Each leg of a coil tong has an arm that slides in a beam. This part is the arm's tail, which stops it from tipping. Distances are from the leg's inner face, heights from the arm's underside.

- It joins a root plate at 80 and lies against an arm side that ends at 545.
- The arm's own cover lies over it from 80 to 290, with its underside at 290.
- A bronze pad, 120 × 60, centred at 760 on a seat 318 high, presses down on it with up to 340 kN.
- A guide shoe, 120 × 60, centred at 960 on a seat 2 high, pushes sideways with 16 kN.
- Pad and shoe are each held by two M8 screws, 90 apart along the arm and evenly about the middle.
- With the tong shut, the opposite arm is in the way: its cover from 830, a cross plate from 850 to 900 with its underside at 165, and its root plate from 1,040.
- The pad needs grease from a reachable nipple, through a hole in the pad's middle.
- 40 a year.

The pad wants depth and the opposite arm leaves little room, so the outline has a step. The full 320 height ends at 820, 10 short of the other arm's cover. From there a nose 155 high passes 10 under the cross plate and ends at 1,020, 20 short of the root plate. The step's inner corner has R20.

At the end of the arm side, the pad's force bends the tongue with 340 × 0.215 = 73 kN m. A plate 60 × 320 takes that at 71 N/mm², so S355 is enough, and 60 is also the pad's width.

I flame cut it and weld it into the arm. Only then are the two seats milled, 2 deep, so that welding can't tilt them. A small round cope lets the cover seat in its corner. The nipple sits in the end face above the nose, and drilled ways lead the grease up to the pad.

The part in FreeCAD (millimetres):

```python
"""Tongue, laid on its side.

Distances from the leg's inner face run to -x, heights from the arm's underside run along y,
and z = 0 is the face that lies against the arm side.
"""

import FreeCAD as App
import Part
from FreeCAD import Vector

LEG_H = 1965
ARM_H = 320
ARM_Z = LEG_H - ARM_H
ARM_BOX_L = 290
COVER_T = 30
ROOT_T = 80
TONGUE_L, TONGUE_T, COPE_R, TONGUE_NIPPLE_Z = 820, 60, 6, 1910  # the tongues pass each other
TONGUE_NOSE_L, TONGUE_NOSE_H, TONGUE_NOSE_R = 1020, 155, 20  # runs on into the other arm, for a guide base of 490
PAD_L = 120
PAD_SCREW_PITCH = 90
SEAT_L, SEAT_DEPTH = 124, 2  # milled for each pad after welding
SLIDE_PLAY = 0.5
SHIM_T = 2  # under pad and guide shoe; chosen at assembly, from nothing to twice this, to set the play
GREASE_D = 6
BEAM_H = 450
BEAM_Z = 1620
BEAM_TOP = BEAM_Z + BEAM_H
TOP_T = 80
CEILING = BEAM_TOP - TOP_T
RAIL_Z = 1590
LANE_DEPTH = 2
TRACK_T = 11.5
BAR_H = 20
PITCH = {3: 0.5, 4: 0.7, 5: 0.8, 6: 1, 8: 1.25, 10: 1.5, 12: 1.75, 16: 2, 20: 2.5}  # ISO 261 coarse
SIDES = (-1, 1)


def drill(part, place, into, d, depth, pitch=0, thread=0):
    """Cuts a hole that runs from its mouth at place along into."""
    part = part.cut(Part.makeCylinder((d - pitch) / 2, depth, place, into))
    if thread:
        part = part.cut(Part.makeCylinder(d / 2, thread, place, into))
    return part


TONGUE_PAD_X = PAD_L / 2 - TONGUE_L
NOSE_SHOE_X = PAD_L / 2 - TONGUE_NOSE_L
PAD_Z, NOSE_SHOE_Z = LEG_H - SEAT_DEPTH + SHIM_T, ARM_Z + SEAT_DEPTH - SHIM_T
PAD_T = CEILING + LANE_DEPTH - SLIDE_PLAY - PAD_Z
TONGUE_PAD_T, NOSE_FLOOR_T = PAD_T - TRACK_T, NOSE_SHOE_Z - SLIDE_PLAY - RAIL_Z - BAR_H


def pad_screws(part, length, thickness, place, into):
    """Taps the two M8 holes of a pad whose seat is centred on place."""
    d, below = 8, 1
    pitch = PITCH[d]
    grip = thickness + SHIM_T
    thread = round(length + below - grip + 2 * pitch)
    for s in SIDES:
        mouth = place + Vector(s * PAD_SCREW_PITCH / 2, 0, 0)
        part = drill(part, mouth, into, d, thread + round(3 * pitch), pitch, thread)
    return part


def pad_seat(part, x, y):
    """Mills a pad's seat, from x on, into the edge at height y of the plate."""
    return part.cut(Part.makeBox(SEAT_L, 2 * SEAT_DEPTH, TONGUE_T, Vector(x, y - SEAT_DEPTH, 0)))


def tongue_plate():
    points = [(-ROOT_T, 0), (-ROOT_T, ARM_H - COVER_T), (-ARM_BOX_L, ARM_H - COVER_T), (-ARM_BOX_L, ARM_H), (-TONGUE_L, ARM_H),
              (-TONGUE_L, TONGUE_NOSE_H), (-TONGUE_NOSE_L, TONGUE_NOSE_H), (-TONGUE_NOSE_L, 0)]
    outline = Part.makePolygon([Vector(x, y, 0) for x, y in points + points[:1]])
    plate = Part.Face(outline).extrude(Vector(0, 0, TONGUE_T))
    corner = Vector(-TONGUE_L, TONGUE_NOSE_H, TONGUE_T / 2)
    plate = plate.makeFillet(TONGUE_NOSE_R, [e for e in plate.Edges if e.CenterOfMass.distanceToPoint(corner) < 0.01])
    # a cope, so that the cover seats
    return plate.cut(Part.makeCylinder(COPE_R, TONGUE_T, Vector(-ARM_BOX_L, ARM_H - COVER_T, 0)))


tongue = tongue_plate()
tongue = pad_seat(tongue, -TONGUE_L, ARM_H)
tongue = pad_seat(tongue, -TONGUE_NOSE_L, 0)

pad_place = Vector(TONGUE_PAD_X, ARM_H - SEAT_DEPTH, TONGUE_T / 2)
shoe_place = Vector(NOSE_SHOE_X, SEAT_DEPTH, TONGUE_T / 2)
nipple_place = Vector(-TONGUE_L, TONGUE_NIPPLE_Z - ARM_Z, TONGUE_T / 2)
tongue = pad_screws(tongue, 35, TONGUE_PAD_T, pad_place, Vector(0, -1, 0))
tongue = pad_screws(tongue, 55, NOSE_FLOOR_T, shoe_place, Vector(0, 1, 0))
tongue = drill(tongue, nipple_place, Vector(1, 0, 0), 10, PAD_L / 2 + GREASE_D, 1, 12)  # M10 x 1, DIN 71412
tongue = drill(tongue, pad_place, Vector(0, -1, 0), GREASE_D, LEG_H - SEAT_DEPTH - TONGUE_NIPPLE_Z)

result = tongue
Part.show(result)
```
